- Mounts an 80 W servo motor on a robot arm and slides to tension its belt. The same plate serves three axes.
- Datum: the motor's axis, with the belt running along y.
- Motor: 40 mm square; pilot 30 mm across, 2.5 mm high, which must centre it closely; two M4 threads on a 46 mm circle at 45° and 225°.
- Carrier: two M4 threads at (±29, -12). The motor hangs through an opening 44 mm wide in x.
- Take-up: 2 mm each way along y.
- In one place a second motor with the same plate sits 47.5 mm away along y. Both must slide freely.
- The belt pulls with up to 80 N, 17 mm from the motor's flange.
- Yearly need: 450.

The neighbouring motor limits the plate. At 42 mm along the belt, two plates leave 5.5 mm between them, and still 1.5 mm when both are slid towards each other. Across the belt the plate is 72 mm long, which carries it past the 44 mm opening to the carrier's threads.

Two 4.5 mm slots with 4 mm of travel give the take-up of 2 mm each way. Their offset of 12 mm follows the carrier.

I use 4 mm 6061. It takes in the whole 2.5 mm pilot and leaves 6 mm of metal on each side of the 30 mm hole. The belt's pull should go through the pilot, not through the motor's two screws, so that hole needs a real fit. The laser cuts the outline, slots and screw holes, and the pilot is then bored on the mill with a small lead-in on the motor's side. Only one feature is machined, which suits a few hundred plates a year.

The part in build123d (millimetres):

```python
"""Motor plate."""

import math
from dataclasses import dataclass
from functools import cache
from build123d import *

TOP = Plane.XY
UNDER = Plane(origin=(0, 0, 0), x_dir=(1, 0, 0), z_dir=(0, 0, -1))
CENTRE = [(0, 0)]


def ring(pcd, count, first=0):
    angles = [math.radians(first + 360 * k / count) for k in range(count)]
    return [(pcd / 2 * math.cos(a), pcd / 2 * math.sin(a)) for a in angles]


CLEAR = {3: 3.4, 4: 4.5, 5: 5.5, 6: 6.6, 8: 9}
LEAD = 0.5  # lead-in of seats and spigots


@dataclass(frozen=True)
class Motor:
    """A servo motor. The flange's face is at z = 0 and the shaft points to +z."""
    side: float
    pilot: tuple  # diameter, height
    pcd: float
    m: int
    flange_t: float
    stator: float
    brake: float
    encoder: float
    rotor_d: float
    shaft_d: float
    shaft_l: float

    @property
    def length(self):
        return self.stator + self.brake + self.encoder

    @property
    def taps(self):
        return ring(self.pcd, 2, 45)

    @property
    def holes(self):
        return ring(self.pcd, 2, 135)


ARM_MOTOR = Motor(40, (30, 2.5), 46, 4, 8, 52, 40, 18, 22, 8, 20)
MOTOR_PLATE, MOTOR_PLATE_SLOTS, TENSION = (72, 42, 4), [(-29, -12), (29, -12)], 4
DOWN = (Align.CENTER, Align.CENTER, Align.MAX)


def holes(face, points, d, depth, lead=0):
    """Flat-ended holes that go down from a face, with a 45 degree lead-in."""
    with Locations(face), Locations(*points):
        Cylinder(d / 2, depth, align=DOWN, mode=Mode.SUBTRACT)
        if lead:
            Cone(d / 2, d / 2 + lead, lead, align=DOWN, mode=Mode.SUBTRACT)


def pad(face, points, length, width, radius, height, taper=0, mode=Mode.ADD):
    """Rounded rectangles raised from a face; a negative height goes into it."""
    with BuildSketch(face) as outline, Locations(*points):
        RectangleRounded(length, width, radius)
    extrude(outline.sketch, amount=height, taper=taper, mode=mode)


def slots(face, points, d, travel, depth, turn=0):
    with BuildSketch(face) as outline, Locations(*points):
        SlotCenterToCenter(travel, d, rotation=turn)
    extrude(outline.sketch, amount=-depth, mode=Mode.SUBTRACT)


@cache
def make_motor_plate():
    """Carries an 80 W motor by its 30 pilot and 46 bolt circle; the slots tension the belt."""
    length, width, t = MOTOR_PLATE
    with BuildPart() as plate:
        pad(TOP, CENTRE, length, width, 4, t)
        holes(UNDER, CENTRE, ARM_MOTOR.pilot[0], t, lead=LEAD)
        holes(TOP.offset(t), ARM_MOTOR.taps, CLEAR[4], t)
        slots(TOP.offset(t), MOTOR_PLATE_SLOTS, CLEAR[4], TENSION, t, turn=90)
    return plate.part


result = make_motor_plate()
```
